Under the head of a titration autosampler hangs a plate that holds a rinse ring and feeds it with water at up to 1 bar, amid splashes of acid and alkali. From the ring's axis and the plate's underside: the polypropylene ring enters from below with a flange 55.08 mm across and 2.5 high, then a neck of 38.08 that reaches 10 mm up, and six jets start on the neck 3.5 mm up and need water all round; a 4 mm pipe with an M4 thread comes from above on radius 23.3 at 153°. Two 6 mm rods at (±18, 39), with M3 threads in their ends, carry the plate and must stay parallel, and it slides up and down in front of a wall at y 53; 1,500 a year.

The ring must not be pushed off: 1 bar on the annulus between 38 and 51 mm is 0.1 x 909 = 91 N. A weld holds that and leaves no seal to age, so the plate is polypropylene like the ring.

It is 10 mm thick to give rods and pipe some depth. A moulding that thick would sink and pull its bores out of round, so it is milled from plate. The bore has three steps from below: 55 mm for the flange, 51 mm as a water channel 2 mm high, and 38 mm for the neck. The ring itself closes the channel.

Small bosses add 2.5 mm where it counts. Each rod stands in a 5.5 mm deep socket with 7 mm left under it for a countersunk M3 screw, and the pipe gets 8 mm of thread. Outside, the plate is 60 mm round with a 54 mm wide neck that ends 1.5 mm before the wall.

The model, in build123d:

```python
"""Lower plate. The collar is welded into it from below, and closes the middle step of its bore: the gallery that feeds the jets."""

import math
from collections import namedtuple
from build123d import *

Z = Vector(0, 0, 1)
UPRIGHT = (Align.CENTER, Align.CENTER, Align.MIN)
PITCH = {3: 0.5, 4: 0.7, 5: 0.8, 6: 1}
CLEAR = {3: 3.4, 4: 4.5, 5: 5.5}


def polar(r, angle):
    return r * math.cos(math.radians(angle)), r * math.sin(math.radians(angle))


SCREW_Y = 277
HEAD_Y = 178
SLIDER_Y = -46
HEAD_D = 60
HEAD_NECK = 54
LOWER_Z = 319
LOWER_T = 10
HEAD_BACK = SCREW_Y + SLIDER_Y - HEAD_Y
RODS, ROD_D, ROD_SUNK, ROD_BOSS_D, ROD_BOSS_H = [(-18, 39), (18, 39)], 6, 5.5, 10, 2.5
ROD_Z = LOWER_Z + LOWER_T + ROD_BOSS_H - ROD_SUNK
COLLAR_NECK = 38
COLLAR_FLANGE_D = 55
COLLAR_FLANGE_T = 2.5
GALLERY_D = 51
GALLERY_H = 2
PIPE_AT = polar(23.3, 153)
PIPE_D = 4
PIPE_BOSS_D = 8
Bore = namedtuple("Bore", "at along d depth tap thread sink", defaults=(0, 0, 0))


def tapped_through(at, along, m, thickness):
    return Bore(Vector(at), along, m - PITCH[m], thickness, m, thickness)


def countersunk(at, along, m, thickness):
    """Clearance hole for an ISO 10642 screw."""
    return Bore(Vector(at), along, CLEAR[m], thickness, sink=2.24 * m)


def drill(holes):
    for hole in holes:
        with Locations(Plane(hole.at, z_dir=hole.along)):
            Cylinder(hole.d / 2, hole.depth, align=UPRIGHT, mode=Mode.SUBTRACT)
            if hole.tap:
                Cylinder(hole.tap / 2, hole.thread, align=UPRIGHT, mode=Mode.SUBTRACT)
            if hole.sink:
                Cone(hole.sink / 2, 0, hole.sink / 2, align=UPRIGHT, mode=Mode.SUBTRACT)


def oblong(x0, x1, y0, y1, r=0, plane=Plane.XY):
    with BuildSketch(plane) as sketch:
        with Locations(((x0 + x1) / 2, (y0 + y1) / 2)):
            RectangleRounded(x1 - x0, y1 - y0, r) if r else Rectangle(x1 - x0, y1 - y0)
    return sketch.sketch


def circles(places, d, z=0):
    with BuildSketch(Plane.XY.offset(z)) as sketch:
        with Locations(*places):
            Circle(d / 2)
    return sketch.sketch


def near(shapes, *points):
    return [min(shapes, key=lambda s: (s.center() - Vector(p)).length) for p in points]


def head_outline(back):
    with BuildSketch() as sketch:
        Circle(HEAD_D / 2)
        add(oblong(-HEAD_NECK / 2, HEAD_NECK / 2, 0, back, 1))
        waist = math.sqrt(HEAD_D ** 2 - HEAD_NECK ** 2) / 2
        fillet(near(sketch.vertices(), (-HEAD_NECK / 2, waist), (HEAD_NECK / 2, waist)), 8)
    return sketch.sketch


LOWER_BACK = HEAD_BACK - 1.5
LOWER_HOLES = [countersunk((x, y, 0), Z, 3, ROD_Z - LOWER_Z) for x, y in RODS]
GALLERY_TOP, BOSS_TOP = COLLAR_FLANGE_T + GALLERY_H, LOWER_T + ROD_BOSS_H
LOWER_STEPS = [(COLLAR_FLANGE_D, COLLAR_FLANGE_T), (GALLERY_D, GALLERY_TOP), (COLLAR_NECK, LOWER_T)]  # diameter and depth, from below
PIPE_SEAT = [tapped_through((*PIPE_AT, BOSS_TOP), -Z, PIPE_D, BOSS_TOP - GALLERY_TOP)]

with BuildPart() as plate:
    extrude(head_outline(LOWER_BACK), LOWER_T)
    extrude(circles(RODS, ROD_BOSS_D, LOWER_T), ROD_BOSS_H)
    extrude(circles([PIPE_AT], PIPE_BOSS_D, LOWER_T), ROD_BOSS_H)
    for d, depth in LOWER_STEPS:
        extrude(circles([(0, 0)], d), depth, mode=Mode.SUBTRACT)
    extrude(circles(RODS, ROD_D, ROD_Z - LOWER_Z), ROD_SUNK, mode=Mode.SUBTRACT)
    drill(LOWER_HOLES + PIPE_SEAT)

result = plate.part
```
